The guide channel of a sliding beam, 1,584 mm long, has to stay closed against dust while the beam runs through a fixed carriage at up to 4 m/s. Measured from the beam's centre plane and top face, the channel's mouth is 67.6 mm wide, magnetic strips 3 mm wide lie at Y ±37.4, and a window 79.4 mm wide at each end of the beam clamps the cover's last 10 mm. Inside the carriage the cover rises 17 mm over a web 320 mm long, within 60 mm of run at each end and in an 80 mm wide way, so every pass bends it up and back; 250 a year are needed.

The cover has to be magnetic, rustproof and springy at once. Hard-rolled 301 stainless is all three, and it is cut flat with no formed bends. Two equal arcs that climb 17 mm in 60 mm have a radius of 57 mm. At 0.15 mm thick the bending stress is 193,000 x 0.15 / (2 x 57) = 254 MPa, so the strip springs back straight. At 0.6 mm it would be about 1,000 MPa, and it would risk staying bent.

The width is 79 mm. That covers both magnets, whose outer edges are at 38.9 mm, and leaves 0.2 mm a side in the end windows, which centre it. The ends lie 1,604 mm apart, and the two slopes add about 3 mm each, so the flat length is 1,610 mm. The shape is drawn as the strip lies in the carriage; the raised part stays there while the strip feeds through.

The model, in FreeCAD:

```python
"""Cover strip. Flat when free; drawn as it lies, lifted over the carriage's web at x = 0. The lifted part stays with the carriage."""

import math
import FreeCAD as App
import Part
from FreeCAD import Vector

PROFILE_L = 1584
PLATE_T = 20
LENGTH = PROFILE_L + 2 * PLATE_T
HEAD_X = 580  # from the near tool face to the middle of the carriage
BAR_W = 10
CARRIAGE_L = 440
WEB_L = 320
STRIP_W, STRIP_T = 79, 0.15
STRIP_LIFT, STRIP_RUN = 17, (CARRIAGE_L - WEB_L) / 2
STRIP_ANGLE = 2 * math.atan(STRIP_LIFT / STRIP_RUN)  # radians
STRIP_R = STRIP_RUN / 2 / math.sin(STRIP_ANGLE)
STRIP_ENDS = (PLATE_T - BAR_W - HEAD_X, LENGTH - PLATE_T + BAR_W - HEAD_X)


def point(x, z):
    return Vector(x, -STRIP_W / 2, z)


def arc_point(s, x, z, r, angle):
    """Point on an arc about (s * x, z), at an angle from straight up, leaning to side s."""
    return point(s * (x + r * math.sin(angle)), z + r * math.cos(angle))


faces = []  # edges of the lower and the upper face, each from -x to +x
for up in (0, STRIP_T):
    edges = [Part.LineSegment(point(-WEB_L / 2, STRIP_LIFT + up), point(WEB_L / 2, STRIP_LIFT + up)).toShape()]
    for s, end in zip((-1, 1), STRIP_ENDS):
        web_end = point(s * WEB_L / 2, STRIP_LIFT + up)
        crest_mid = arc_point(s, WEB_L / 2, STRIP_LIFT - STRIP_R, STRIP_R + up, STRIP_ANGLE / 2)
        crest_end = arc_point(s, WEB_L / 2, STRIP_LIFT - STRIP_R, STRIP_R + up, STRIP_ANGLE)
        trough_mid = arc_point(s, CARRIAGE_L / 2, STRIP_R, STRIP_R - up, math.pi + STRIP_ANGLE / 2)
        trough_end = point(s * CARRIAGE_L / 2, up)
        run = [
            Part.Arc(web_end, crest_mid, crest_end).toShape(),
            Part.Arc(crest_end, trough_mid, trough_end).toShape(),
            Part.LineSegment(trough_end, point(end, up)).toShape(),
        ]
        edges = edges + run if s > 0 else run[::-1] + edges
    faces.append(edges)
near, far = [Part.LineSegment(point(end, 0), point(end, STRIP_T)).toShape() for end in STRIP_ENDS]

lower, upper = faces
profile = Part.Face(Part.Wire(lower + [far] + upper[::-1] + [near]))
strip = profile.extrude(Vector(0, STRIP_W, 0))

result = strip
Part.show(result)
```
